The motor of a valve actuator drives a worm through spur gears, and a hand shaft must turn the worm at 1:1 through the same layshaft. Layshaft, worm and hand shaft each carry one large gear. One pattern should serve all three.
- Mesh: each runs with a hardened pinion of 25 teeth, module 1, 20°, 9 mm wide, at 40 mm between axes.
- Seats: layshaft and hand shaft measure 12.04 mm with two flats 10 mm apart, and the gear stays on for good. The worm's end measures 11.96 mm with flats 9.96 apart, and the gear must slide on. The worm's seat has 8.1 mm of length.
- Load: 6 Nm at 200 rpm on the worm, 18 Nm in a stall. The layshaft's gear turns at 440 rpm with less torque.
- Surroundings: grease, −28 to 60 °C.
- Quantity: 6,000 a year.

Axes 40 mm apart and a 25-tooth pinion leave 2 × 40 − 25 = 55 teeth of module 1. Using the same gear on worm and hand shaft gives the 1:1 hand drive.

In a stall the teeth carry 18/0.0275 = 655 N. On a width of 8 mm, with a form factor of 0.42, that bends them at 655/(8 × 1 × 0.42) = 195 MPa, which quenched and tempered 42CrMo4 bears well. Each tooth meets the pinion 2.2 times less often than a pinion tooth meets the wheel, so I leave the teeth at the bar's hardness.

The 8 mm width fits the worm's seat and stays within the 9 mm pinion. Each tooth is 0.08 mm thin for backlash.

A bore of 12.00 mm suits all the shafts: it grips two by 0.04 mm and slides on the third with 0.04 to spare. Two broached flats, 10 mm apart, drive it without a key. The blank is a plain turned disc, so several can be stacked on the hobbing arbor.

CAD program (FreeCAD, mm):

```python
"""Spur wheel."""

from math import acos, cos, degrees, pi, radians, sin, tan

import FreeCAD as App
import Part
from FreeCAD import Vector


def polar(r, angle):
    return Vector(r * cos(radians(angle)), r * sin(radians(angle)), 0)


MODULE = 1
WHEEL_TEETH = 55
BACKLASH = 0.08
SEAT_D = 12
SEAT_FLATS = (5, -5)
WHEEL_W = 8


def teeth(module, count, backlash):
    """Involute teeth of 20 degrees, one of them on +X."""
    pitch_r, pressure = module * count / 2, radians(20)
    flank = []
    for r in (pitch_r - 1.25 * module, pitch_r, pitch_r + module):
        roll = acos(min(pitch_r * cos(pressure) / r, 1))
        flank.append((r, degrees((pi * module / 2 - backlash) / (2 * pitch_r) + tan(pressure) - pressure - tan(roll) + roll)))
    (root, foot), _, (tip, top) = flank
    pitch = 360 / count
    edges = []
    for k in range(count):
        mid = k * pitch
        tooth = [
            [polar(r, mid - a) for r, a in flank],
            [polar(tip, mid + a) for a in (-top, 0, top)],
            [polar(r, mid + a) for r, a in reversed(flank)],
            [polar(root, mid + a) for a in (foot, pitch / 2, pitch - foot)],
        ]
        edges += [Part.Arc(*points).toShape() for points in tooth]
    return Part.Face(Part.Wire(edges))


def flatted(d, height, *flats):
    """A cylinder with flats at these distances along X."""
    cylinder = Part.makeCylinder(d / 2, height)
    for x in flats:
        corner = Vector(x if x > 0 else x - d, -d / 2, 0)
        cylinder = cylinder.cut(Part.makeBox(d, d, height, corner))
    return cylinder


count = WHEEL_TEETH
width = WHEEL_W
seat = SEAT_D
flats = SEAT_FLATS

part = teeth(MODULE, count, BACKLASH).extrude(Vector(0, 0, width))
part = part.cut(flatted(seat, width, *flats))

result = part
Part.show(result)
```
